A camera aeroplane's electronics are reached through an opening in the top of its foam pod. The part closes it, and comes off by hand many times a day.

Datum: x aft from the front of the plan below, z up from the recess's ledge, in mm.

- Recess, 0.3 outside this half plan (x, y): (0, 63), (124, 76), (146, 47), corners of radius 20.
- Opening inside it: x 5 to 140, 108 wide.
- Slot in the foam ahead of the front edge: 42 wide, 9 deep, z −0.8 to 1.8.
- Two magnets, 8 × 3, flush with the ledge at x = 115, y = ±60.
- Finger scoop in the foam behind the rear edge, 22 wide.
- The pod's crown beside it is at z = 11, 12, 11 and 8 for x = 0, 39, 89 and 139.
- Leads arch up to z = 3 in the middle, and to about z = 6 near x = 73, y = ±41.
- Suction in cruise: about 4 N. Full sun.
- 2,000 a year.

Full sun decides on ASA, and 2,000 a year pays for an injection mould. The lid is a domed shell 1.5 mm thick that carries on the pod's crown and clears the leads.

A tongue 40 mm wide and 8 mm long enters the front slot, so only the rear needs a catch. Two bosses there hold 8 × 3 mm magnets over those in the foam, 0.1 mm apart. They see about two thirds of the 4 N of suction. A moulded snap would wear its edge into the foam.

To open it, a finger in the scoop reaches a notch 20 mm wide in the rear edge and lifts. The lid then has to slide aft to free the tongue, so a small lug near the front edge gives the thumb something to push. The lug is hollow underneath, which avoids a thick lump in the moulding.

CAD program (CadQuery, mm):

```python
"""Hatch. A tongue holds its front edge, two pairs of magnets its rear.

x runs aft from the aeroplane's nose and z up from its belly; the brief's datum lies at x = 331, z = 151."""

import math
import cadquery as cq

DRAFT = 1  # degrees, on plastics
GLUE = 0.1  # bond line
LID_WALL = 1.5
RIM_Z = 151
HATCH_CORNERS, HATCH_RADIUS = [(331, 63), (455, 76), (477, 47)], 20
HATCH_ROWS = [(325, 162, 156), (365, 164, 160), (420, 163, 159), (483, 158, 152)]  # x, crown, edge
HATCH_TONGUE = (8, 40)
FINGER_NOTCH = (4, 20)
HATCH_LUG = (5, 13, 166)  # for the thumb, at the front edge: length, width, top
MAGNETS, MAGNET_D, MAGNET_H = [(446, 60)], 8, 3


def patch(z, u0, u1, v0, v1, radius):
    sketch = cq.Sketch().rect(u1 - u0, v1 - v0).vertices().fillet(radius)
    return cq.Workplane("XY", origin=((u0 + u1) / 2, (v0 + v1) / 2, z)).placeSketch(sketch)


def outline(z, corners, radius, grow):
    corners = inset(corners, -grow)
    sketch = cq.Sketch().polygon(corners + corners[:1]).vertices().fillet(radius + grow)
    return cq.Workplane("XY", origin=(0, 0, z)).placeSketch(sketch)


def symmetric(half):
    """The corners of a plan that is symmetric about y = 0, anticlockwise, from those of its right side."""
    return [(x, -y) for x, y in half] + half[::-1]


def inset(corners, by):
    """An anticlockwise polygon with each side moved inward."""
    moved = []
    for before, corner, after in zip(corners[-1:] + corners, corners, corners[1:] + corners[:1]):
        a = (cq.Vector(corner) - cq.Vector(before)).normalized()
        b = (cq.Vector(after) - cq.Vector(corner)).normalized()
        shift = cq.Vector(-a.y - b.y, a.x + b.x) * (by / (1 + a.dot(b)))
        moved.append((corner[0] + shift.x, corner[1] + shift.y))
    return moved


def between(rows, count):
    """Rows at even steps, on curves that pass through the given ones and never overshoot them."""
    steps = [math.hypot(b[0] - a[0], max(abs(v - u) for u, v in zip(a[1:], b[1:]))) for a, b in zip(rows, rows[1:])]
    rates = [[(v - u) / h for u, v in zip(a, b)] for a, b, h in zip(rows, rows[1:], steps)]
    slopes = [rates[0], *([2 * p * q / (p + q) if p * q > 0 else 0 for p, q in zip(a, b)] for a, b in zip(rates, rates[1:])), rates[-1]]
    out = []
    for i in range(count):
        s, k = i * sum(steps) / (count - 1), 0
        while k < len(steps) - 1 and s > steps[k]:
            s, k = s - steps[k], k + 1
        t, h = s / steps[k], steps[k]
        out.append([(1 + 2 * t) * (1 - t) ** 2 * a + t * (1 - t) ** 2 * h * p + t * t * (3 - 2 * t) * b + t * t * (t - 1) * h * q
                    for a, b, p, q in zip(rows[k], rows[k + 1], slopes[k], slopes[k + 1])])
    return out


def lid_prism(height=40):
    """The room over a cover's rim, inside its plan."""
    # the plan holds 1 mm below the rim
    grow = -math.tan(math.radians(DRAFT))
    return outline(RIM_Z, symmetric(HATCH_CORNERS), HATCH_RADIUS, grow).extrude(height - 1, taper=DRAFT)


def lid_dome(lower):
    half = max(y for _, y in HATCH_CORNERS) + 2
    sections = []
    for x, crown, edge in between(HATCH_ROWS, 7):
        section = (
            cq.Workplane("YZ", origin=(x, 0, 0))
            .moveTo(-half, edge - lower)
            .threePointArc((0, crown - lower), (half, edge - lower))
            .lineTo(half, RIM_Z - 9)
            .lineTo(-half, RIM_Z - 9)
            .close()
        )
        sections.append(section.val())
    return cq.Workplane(obj=cq.Solid.makeLoft(sections))


def lid_shell():
    hollow = (
        outline(RIM_Z - 2, symmetric(HATCH_CORNERS), HATCH_RADIUS, -LID_WALL)
        .extrude(40, taper=DRAFT)
        .intersect(lid_dome(LID_WALL))
        .faces(">Z").edges().fillet(LID_WALL / 3)
    )
    return (
        lid_prism()
        .intersect(lid_dome(0))
        .faces(">Z").edges().fillet(LID_WALL / 2)
        .cut(hollow)
    )


def discs(z, d):
    return cq.Workplane("XY", origin=(0, 0, z)).pushPoints(symmetric(MAGNETS)).circle(d / 2)


bosses = (
    discs(RIM_Z + GLUE, MAGNET_D + 2).extrude(15, taper=-0.6)
    .cut(discs(RIM_Z + GLUE, MAGNET_D + GLUE).extrude(MAGNET_H))
    .cut(discs(RIM_Z, MAGNET_D - 0.4).extrude(16, taper=0.6))
    .intersect(lid_dome(LID_WALL / 2))
)

front, (long, wide, top) = HATCH_CORNERS[0][0], HATCH_LUG
lug = (
    patch(top, front + 1, front + 1 + long, -wide / 2, wide / 2, 2)
    .extrude(-8, taper=-DRAFT)
    .faces(">Z").edges().fillet(1)
    .cut(lid_dome(LID_WALL / 2))
)
lug_hollow = patch(
    top - LID_WALL, front + 1 + LID_WALL, front + 1 + long - LID_WALL, LID_WALL - wide / 2, wide / 2 - LID_WALL, 0.6
).extrude(-8, taper=-DRAFT)

long, wide = HATCH_TONGUE
tongue = patch(RIM_Z, front - long, front + LID_WALL - 0.3, -wide / 2, wide / 2, 1).extrude(LID_WALL)

rear, (deep, wide) = HATCH_CORNERS[-1][0], FINGER_NOTCH
notch = patch(RIM_Z, rear - deep, rear + deep, -wide / 2, wide / 2, 2).extrude(15, taper=-DRAFT)

result = lid_shell().union(bosses).union(lug).cut(lug_hollow).union(tongue).cut(notch)
```
